Job: carry motion across a gap between two gears that turn on fixed axes 80 mm apart. 60 pieces a year.

Datum is the shoulder of a fixed stud that stands on the line between both axes.
- First gear: 30 teeth, 38.5 mm from the stud, teeth from 0 to 8 mm.
- Second gear: 36 teeth, 41.5 mm away on the opposite side, teeth from 0 to 7 mm. Both have module 1 and a pressure angle of 20°.
- Bearing on the stud: 22 mm outside, 6 mm wide, from 0 to 6 mm. A washer of 15 mm outside lies on its inner ring, from 6 to 8 mm, and doesn't turn.
- Tooth force: up to 240 N at each mesh, reversing.
- A wall surrounds part of the gear at a radius of 26.5 mm from the stud. Toward the second gear, a step in the floor rises to 1 mm and comes as near as 25.75 mm.
- It runs in lithium grease.

Both distances give the same tooth count: 2 x 38.5 - 30 = 47, and 2 x 41.5 - 36 = 47. The tip radius of 24.5 mm leaves 2 mm to the wall and 1.25 mm to the step in the floor. 47 shares no factor with 30 or 36, so the same teeth seldom meet and wear spreads.

Each tooth is loaded on both flanks, once in each mesh, so it bends both ways. With a form factor of 0.40, 240/(7 x 1 x 0.40) = 86 MPa at the root, which 42CrMo4 stands without case-hardening.

The blank is turned and then hobbed. Its bearing seat of 21.99 mm is pressed over the outer ring. A lip, 1 mm thick, stops the bearing at the top; its 19 mm bore clears the still washer by 2 mm all round.

The model, in build123d:

```python
"""Idler."""

import math
from build123d import *

lead_in = 0.5
bearing_fit = 0.01  # the seat is so much under the bearing's outside, M7
small_bearing = (10, 22, 6)  # 6900
module, pressure_angle, backlash, gear_w = 1, 20, 0.08, 7
idler_teeth = 47
idler_lip_d = 19


def polar(radius, angle):
    return radius * math.cos(math.radians(angle)), radius * math.sin(math.radians(angle))


def seat_of(bearing):
    return bearing[1] - bearing_fit


def chamfered(corners):
    """The points of an outline, in which a corner given as (u, v, size) is cut off by that size."""
    points = []
    for k, (u, v, *size) in enumerate(corners):
        if not size:
            points.append((u, v))
            continue
        for near in (corners[k - 1], corners[(k + 1) % len(corners)]):
            share = size[0] / math.dist((u, v), near[:2])
            points.append((u + (near[0] - u) * share, v + (near[1] - v) * share))
    return points


def section(*corners, plane=Plane.XZ):
    """A closed sketch; for a turned piece its corners are (radius, z) or (radius, z, chamfer)."""
    with BuildSketch(plane) as sketch:
        with BuildLine():
            Polyline(chamfered(corners), close=True)
        make_face()
    return sketch.sketch


def gear_sketch(teeth):
    """Involute teeth, the first one centred on +X."""
    pitch = module * teeth / 2
    base, root, tip = pitch * math.cos(math.radians(pressure_angle)), pitch - 1.25 * module, pitch + module

    def half_tooth(radius):
        roll, at_pitch = math.acos(min(base / radius, 1)), math.radians(pressure_angle)
        return math.degrees((math.pi * module - 2 * backlash) / (4 * pitch) + math.tan(at_pitch) - at_pitch - math.tan(roll) + roll)

    with BuildSketch() as sketch:
        with BuildLine():
            for k in range(teeth):
                middle = 360 * k / teeth
                rising, falling = ([polar(r, middle + side * half_tooth(r)) for r in (root, pitch, tip)] for side in (-1, 1))
                ThreePointArc(rising)
                ThreePointArc(rising[2], polar(tip, middle), falling[2])
                ThreePointArc(falling[::-1])
                ThreePointArc(falling[0], polar(root, middle + 180 / teeth), polar(root, middle + 360 / teeth - half_tooth(root)))
        make_face()
    return sketch.sketch


seat_r = seat_of(small_bearing) / 2
with BuildPart() as idler:
    extrude(gear_sketch(idler_teeth), gear_w)
    revolve(section((0, 0), (seat_r + lead_in, 0), (seat_r, lead_in), (seat_r, small_bearing[2]),
                    (idler_lip_d / 2, small_bearing[2]), (idler_lip_d / 2, gear_w), (0, gear_w)), Axis.Z, mode=Mode.SUBTRACT)

result = idler.part
```
